The front bumper of a slow garden robot is an aluminium bar with two plastic strips on it. Between the strips the bar lies bare, and a thin post or stake would hit its open slot. This part covers that spot.
- Bar: front face 20 mm high, with a 6 mm slot along its middle that takes M5 slot nuts.
- Strips: 6 mm thick; their ends lie 22 mm to each side of the bar's middle.
- A flat wall must meet the strips before this part, so nothing here may stand out 6 mm, screw heads included.
- Knock: 30 kg at 0.44 m/s, about 3 J.
- Rain, mud and wet grass.
- Three a year.

The thickness follows from the 6 mm limit. An M5 button head is 2.75 mm high, so a 3 mm plate ends at 5.75 mm and a wall still meets the strips before it. It also leaves 5 mm of an M5 x 8 screw for the slot nut.

The plate is 40 mm long in the 44 mm gap, and 19 mm high on the 20 mm face, so no edge overhangs the bar. Two 5.5 mm holes, 22 mm apart on the slot's line, keep it from turning. The corners are rounded to 6 mm, so that they have no sharp points for a hand. An upright stake that slides sideways can still catch on the end of a strip, which stands 3 mm further out than the plate.

It is laser cut from 3 mm aluminium 6061-T6 and tumbled to take the burr off. Brass C260 doesn't rust, but in rain and mud it makes the aluminium bar under it corrode. A plate of aluminium doesn't, and it needs no finish either.

The model, in build123d:

```python
"""Strike plate, of aluminium 6061-T6: brass would make the aluminium bar corrode."""

from collections import namedtuple
from functools import cache
from build123d import *

Z = Vector(0, 0, 1)
CLEAR = {2: 2.4, 2.5: 2.9, 3: 3.4, 4: 4.5, 5: 5.5, 6: 6.6, 8: 9}
Bore = namedtuple("Bore", "at along d depth tap thread sink well point fine", defaults=(0, 0, 0, None, False, 0))


def facing(at, z_dir, x_dir=None):
    return Plane(origin=Vector(at), x_dir=x_dir, z_dir=z_dir).location


def plain(at, along, d, depth, well=None):
    return Bore(Vector(at), Vector(along), d, depth, well=well)


def clear(at, along, m, depth, well=None):
    return plain(at, along, CLEAR[m], depth, well)


def drill(holes):
    """Cuts these holes into the piece that is being built."""
    tools = []
    for h in holes:
        r, mouth = h.d / 2, (h.sink or h.tap or h.d) / 2
        outline = [(0, -h.well[1]), (h.well[0] / 2, -h.well[1]), (h.well[0] / 2, 0)] if h.well else [(0, 0)]
        outline += [(mouth, 0)] if outline[-1] != (mouth, 0) else []
        outline += [(r, mouth - r)] if h.sink else [(mouth, h.thread)] if h.tap else []
        if not h.tap or h.depth > h.thread:
            outline += [(r, h.thread)] * bool(h.tap) + [(r, h.depth)]
        outline += [(0, h.depth + 0.6 * r * h.point)]
        tools.append(facing(h.at, h.along) * Solid.revolve(Face(Wire.make_polygon([(x, 0, z) for x, z in outline])), 360, Axis.Z))
    add(tools, mode=Mode.SUBTRACT)


def down_through(thickness, m, *spots, z=0.0):
    return [clear((x, y, z + thickness), -Z, m, thickness) for x, y in spots]


def plate(outline, thickness, holes, corner=3):
    with BuildPart() as sheet:
        with BuildSketch() as flat:
            Polygon(*outline, align=None)
            fillet(flat.vertices(), corner)
        extrude(amount=thickness, dir=Z)
        drill(holes)
    return sheet.part


STRIKE_HOLES = down_through(3, 5, (0, -11), (0, 11))


@cache
def make_strike_plate():
    return plate([(-9.5, -20), (9.5, -20), (9.5, 20), (-9.5, 20)], 3, STRIKE_HOLES, 6)


result = make_strike_plate()
```
